- Output shaft of a micro servo. Datum: shaft axis; z = 0 on the lower bearing's top; mm.
- Bearings: 2 × 5 × 1.5 below z 0; 5 × 8 × 2 from z 5.75, fitted from above.
- Driver, 6.1 away: 11 teeth, module 0.3, 25°, shift +0.3, tip 4.08, z 2.15–4.2; reduction at least 2.5.
- Above it a 9.3 wheel, z 4.2–5.4; below it an 8.2 wheel, top z 1.0.
- Fixed stop post: radii 2.55–3.95, z 0.3–2.05, 130° wide, centred at 30°. Travel ±100° from neutral.
- Sensor hub: plastic D socket 1.955, flat 0.48 from axis, facing 0° at neutral, z −2.9 to −1.8.
- Horn: 25-tooth, 5 mm spline, M2 screw, above z 8.4; case hole 5.2.
- Peak 1.03 N m with 103 N side pull.
- No teeth cut under module 0.3.
- 10,000 yearly.

The spline's teeth are too fine to cut here, so the whole shaft is moulded in 42CrMo4, with stop and flat. The 29-tooth wheel is module 0.3 and is hobbed on the blank. Journals and neck are ground after hardening.

The 9.3 mm wheel beside the shaft leaves 1.45 mm of radius. The neck is 2.7 mm across, 0.1 mm clear. Peak torsion there is 16 × 1030 / (π × 2.7³) = 267 MPa, and R0.4 fillets ease the notches.

A 5.6 mm collar carries the upper bearing. The spline is 4.9 mm over its tips, so the bearing slides over it. A 30° sector under the wheel meets the 130° post after 100° each way and passes 0.15 mm above the lower wheel.

The tail is 1.995 mm across with a flat 0.5 mm from the axis, 0.04 mm tight in the plastic hub, so the sensor has no lost motion.

The part in FreeCAD (millimetres):

```python
"""Output gear."""

import FreeCAD as App
import Part
from FreeCAD import Vector
import math

COVER_H, MIDDLE_H, DECK_H = 4.6, 14.1, 0.7
Z_JOINT = COVER_H + MIDDLE_H
Z_DECK = Z_JOINT + DECK_H
EDGE, LEAD_IN = 0.1, 0.2  # broken edges at the seams; chamfers of seats and pilots


class Gear:
    def __init__(self, module, teeth, shift, tip_d, pressure_angle=20):
        self.module = module
        self.teeth = teeth
        self.shift = shift
        self.tip_d = tip_d
        self.pressure_angle = pressure_angle


BACKLASH = 0.01  # off each gear's teeth
OUTPUT_WHEEL = Gear(0.3, 29, 0, 9.3, 25)
SPLINE = Gear(0.18, 25, 0.1, 4.9, 30)  # mates with 25T servo horns, 5 mm size
END_PLAY, PASSING = 0.05, 0.15  # under the top case; between gears that pass over each other
LOW_WHEEL_T, HAT_WHEEL_T, HIGH_WHEEL_T, OUTPUT_WHEEL_T = 0.6, 0.8, 1.2, 1.9
TIP_CHAMFER = 0.15  # on the tooth ends that slide into mesh
SHIM_T = 0.1
Z_LOW_WHEEL = Z_DECK + SHIM_T
Z_HAT_WHEEL = Z_LOW_WHEEL + LOW_WHEEL_T + END_PLAY + PASSING
Z_HIGH_PINION = Z_HAT_WHEEL + HAT_WHEEL_T + PASSING
Z_HIGH_WHEEL = Z_HIGH_PINION + OUTPUT_WHEEL_T + PASSING
Z_GEAR_TOPS = Z_HIGH_WHEEL + HIGH_WHEEL_T + PASSING
UPPER_BEARING, LOWER_BEARING = (5, 8, 2), (2, 5, 1.5)  # MR85 and 682: bore, outside, width
JOURNAL_PLAY = 0.005
Z_OUTPUT = Z_DECK - 0.3
OUTPUT_H, TAIL_L = 11.7, 2.8
FOOT_D, COLLAR_D, COLLAR_T = 2.7, 5.6, 0.2  # shoulders for the inner rings
NECK_D, NECK_R = 2.7, 0.4  # ground; the high wheel runs in the neck, whose fillets take 800 MPa in a stall
WHEEL_AT, COLLAR_AT = Z_HIGH_PINION - Z_OUTPUT, Z_GEAR_TOPS - Z_OUTPUT
SPLINE_L, SPLINE_CHAMFER, SPLINE_RUN_OUT = 3.9, 0.45, 0.85
HORN_SCREW_D, HORN_SCREW_PITCH, HORN_THREAD_L, HORN_HOLE_L = 2, 0.4, 3.6, 4.4
FLAT_AT = 0.5
FLAT_L = 1.1
STOP_R, STOP_ANGLE, STOP_SPAN, STOP_H = 3.95, 210, 30, 1  # a sector under the wheel, which passes over the low wheel
ORIGIN, UP = Vector(0, 0, 0), Vector(0, 0, 1)


def polar(r, angle, z):
    return Vector(r * math.cos(math.radians(angle)), r * math.sin(math.radians(angle)), z)


def half_section(points):
    """A face in the XZ plane from (diameter, z) corners, to revolve about z."""
    corners = [Vector(d / 2, 0, z) for d, z in points]
    return Part.Face(Part.makePolygon(corners + corners[:1]))


def toothed_blank(gear, z, height):
    """The round that a gear's teeth stand in, from z up, with its tips chamfered above and below."""
    blank = Part.makeCylinder(gear.tip_d / 2, height, Vector(0, 0, z))
    rims = [e for e in blank.Edges if isinstance(e.Curve, Part.Circle)]
    return blank.makeChamfer(TIP_CHAMFER, rims)


def root_d(gear):
    return gear.module * (gear.teeth + 2 * gear.shift - 2.5)


def tooth_gaps(gear, z, height):
    """The gaps between a gear's involute teeth, with rounded roots, from z up. A tooth lies on +x."""
    alpha = math.radians(gear.pressure_angle)
    pitch_r = gear.module * gear.teeth / 2
    base_r, root_r, outer_r = pitch_r * math.cos(alpha), root_d(gear) / 2, gear.tip_d / 2 + 0.01
    thickness = gear.module * (math.pi / 2 + 2 * gear.shift * math.tan(alpha)) - BACKLASH

    def flank(r, side):
        roll = math.acos(min(base_r / r, 1))
        half_tooth = thickness / (2 * pitch_r) + math.tan(alpha) - alpha - math.tan(roll) + roll
        return polar(r, side * math.degrees(math.pi / gear.teeth - half_tooth), z)

    start_r = max(base_r, root_r + gear.module / 4)
    middle_r = 0.6 * start_r + 0.4 * outer_r
    peak = Vector(outer_r + gear.module, 0, z)
    outline = Part.Wire([
        Part.Arc(flank(start_r, -1), Vector(root_r, 0, z), flank(start_r, 1)).toShape(),
        Part.Arc(flank(start_r, 1), flank(middle_r, 1), flank(outer_r, 1)).toShape(),
        Part.LineSegment(flank(outer_r, 1), peak).toShape(),
        Part.LineSegment(peak, flank(outer_r, -1)).toShape(),
        Part.Arc(flank(outer_r, -1), flank(middle_r, -1), flank(start_r, -1)).toShape(),
    ])
    gap = Part.Face(outline).extrude(Vector(0, 0, height))
    return Part.makeCompound([gap.rotated(ORIGIN, UP, (i + 0.5) * 360 / gear.teeth) for i in range(gear.teeth)])


def tail_flat():
    """What the flat takes off the output's tail, with a lead-in like the tail's own."""
    end, shoulder = -TAIL_L, FLAT_L - TAIL_L
    points = [(FLAT_AT - LEAD_IN, end), (FOOT_D, end), (FOOT_D, shoulder), (FLAT_AT, shoulder), (FLAT_AT, end + LEAD_IN)]
    corners = [Vector(x, -FOOT_D, z) for x, z in points]
    return Part.Face(Part.makePolygon(corners + corners[:1])).extrude(Vector(0, 2 * FOOT_D, 0))


lower, upper = LOWER_BEARING[0] - JOURNAL_PLAY, UPPER_BEARING[0] - JOURNAL_PLAY
wheel_top, seat, spline_at = WHEEL_AT + OUTPUT_WHEEL_T, COLLAR_AT + COLLAR_T, OUTPUT_H - SPLINE_L
gear = half_section([
    (0, -TAIL_L), (lower - 2 * LEAD_IN, -TAIL_L), (lower, LEAD_IN - TAIL_L), (lower, 0), (FOOT_D, 0), (FOOT_D, WHEEL_AT),
    (NECK_D, wheel_top), (NECK_D, COLLAR_AT), (COLLAR_D, COLLAR_AT), (COLLAR_D, seat), (upper, seat), (upper, spline_at - LEAD_IN),
    (SPLINE.tip_d, spline_at), (SPLINE.tip_d, OUTPUT_H - SPLINE_CHAMFER), (SPLINE.tip_d - 2 * SPLINE_CHAMFER, OUTPUT_H), (0, OUTPUT_H),
]).revolve(ORIGIN, UP, 360)
gear = gear.fuse(toothed_blank(OUTPUT_WHEEL, WHEEL_AT, OUTPUT_WHEEL_T)).removeSplitter()
circles = [e for e in gear.Edges if isinstance(e.Curve, Part.Circle) and wheel_top - EDGE < e.CenterOfMass.z < COLLAR_AT + EDGE]
gear = gear.makeFillet(NECK_R, [e for e in circles if abs(e.Curve.Radius - NECK_D / 2) < 1e-6])
gear = gear.cut(tooth_gaps(OUTPUT_WHEEL, WHEEL_AT, OUTPUT_WHEEL_T))

# spline, its grooves running out at the foot
gear = gear.cut(tooth_gaps(SPLINE, spline_at, SPLINE_L))
foot = Vector(SPLINE.tip_d / 2 - BACKLASH, 0, spline_at)
root = Vector(root_d(SPLINE) / 2 - BACKLASH, 0, spline_at + SPLINE_RUN_OUT)
corner = Vector(root.x, 0, spline_at)
# the arc leaves the root along (0.1, -1), square to this normal
normal = Vector(1, 0, 0.1).normalize()
chord = foot - root
run_out_r = chord.Length ** 2 / (2 * chord.dot(normal))
centre = root + normal * run_out_r
middle = centre + ((root + foot) * 0.5 - centre).normalize() * run_out_r
run_out = Part.Face(Part.Wire([
    Part.Arc(root, middle, foot).toShape(),
    Part.LineSegment(foot, corner).toShape(),
    Part.LineSegment(corner, root).toShape(),
]))
gear = gear.fuse(run_out.revolve(ORIGIN, UP, 360)).removeSplitter()

thread = Part.makeCylinder(HORN_SCREW_D / 2, HORN_THREAD_L, Vector(0, 0, OUTPUT_H - HORN_THREAD_L))
countersink = Part.makeCone(HORN_SCREW_D / 2, HORN_SCREW_D / 2 + EDGE, EDGE, Vector(0, 0, OUTPUT_H - EDGE))
core = Part.makeCylinder((HORN_SCREW_D - HORN_SCREW_PITCH) / 2, HORN_HOLE_L, Vector(0, 0, OUTPUT_H - HORN_HOLE_L))
gear = gear.cut(thread).cut(countersink).cut(core)
gear = gear.cut(tail_flat())

stop = Part.makeCylinder(STOP_R, STOP_H, Vector(0, 0, WHEEL_AT - STOP_H), UP, STOP_SPAN)
gear = gear.fuse(stop.rotated(ORIGIN, UP, STOP_ANGLE - STOP_SPAN / 2)).removeSplitter()

result = gear
Part.show(result)
```
